On a dip-soldering machine a fixed air cylinder presses a sliding head down at every dip. We need the piece on the head that takes the push.

It stands on the head's flat aluminium top. Zero is the middle of that top's rear edge. Two M4 threads, 7 deep, lie at 21 left and right, 5 forward. Between them the top is only 2 mm thick over a gear pocket; round the threads it is solid.

The pusher has a 10 mm flat face, 33.5 up and 5 forward, and gives up to 157 N. A lock nut on it adjusts that height. Between dips the head travels sideways under it and must clear it by 0.5. A fixed disc lies 36 up. A screw head 7 high begins 13 forward.

Expect flux vapour and a light knock each cycle. Quantity: 120 a year.

The thin roof over the gear pocket decides the shape. A plain block under the pusher would stand on 2 mm of aluminium, so the piece is an upside-down T whose foot bridges to the solid metal at the screws.

The foot is 58 long and 10 high. Even if only the screw places carried it, bending beside the stem would be 78.5 N x 9 mm on a 10 x 10 section, about 4 MPa.

The stem rises to 33, which gives the 0.5 mm gap. It is 24 wide, so the 10 mm face lands fully on it even when the head stops a few millimetres off, and there is still room for a key on the screws.

It is laser-cut from 10 mm S235, which clears the screw head in front by 3 mm. All corners are rounded by 1.5. Two 4.5 mm holes are drilled down through the foot, and the piece is blackened.

The model, in build123d:

```python
"""Striker, drawn from the brief's zero with y up and z forward."""

from build123d import *

HEAD_M = 1
HEAD_TEETH = 42
PITCH = HEAD_M * HEAD_TEETH
STRIKER = (58, 33, 10)
STRIKER_FOOT = 10
STRIKER_STEM = 24
THREAD = {3: (0.5, 3.4, 2.5), 4: (0.7, 4.5, 3), 5: (0.8, 5.5, 4), 6: (1, 6.6, 5), 8: (1.25, 9, 6), 16: (2, 17.5, 14)}
RIGHT = (1, 0, 0)
BACK = (0, 1, 0)
HIGH = (Align.CENTER, Align.CENTER, Align.MAX)
CUT = Mode.SUBTRACT


def facing(at, way, x=None):
    return Location(Plane(origin=at, z_dir=way, x_dir=x or (BACK if way[0] else RIGHT)))


def holes(where, d, depth):
    with Locations(*where):
        Cylinder(d / 2, depth, align=HIGH, mode=CUT)


def clear(where, m, depth):
    holes(where, THREAD[m][1], depth)


def span(size, middle=0):
    return middle - size / 2, middle + size / 2


def outline(points, r=0):
    with BuildSketch() as s:
        Polygon(*points, align=None)
        if r:
            fillet(s.vertices(), r)
    return s.sketch if s.sketch.faces()[0].normal_at().Z > 0 else outline(points[::-1], r)


w, h, t = STRIKER
half = [(w / 2, 0), (w / 2, STRIKER_FOOT), (STRIKER_STEM / 2, STRIKER_FOOT), (STRIKER_STEM / 2, h)]
with BuildPart() as p:
    extrude(outline(half + [(-x, y) for x, y in half[::-1]], 1.5), t)
    clear([facing((x, STRIKER_FOOT, t / 2), BACK) for x in span(PITCH)], 4, STRIKER_FOOT)

result = p.part
```
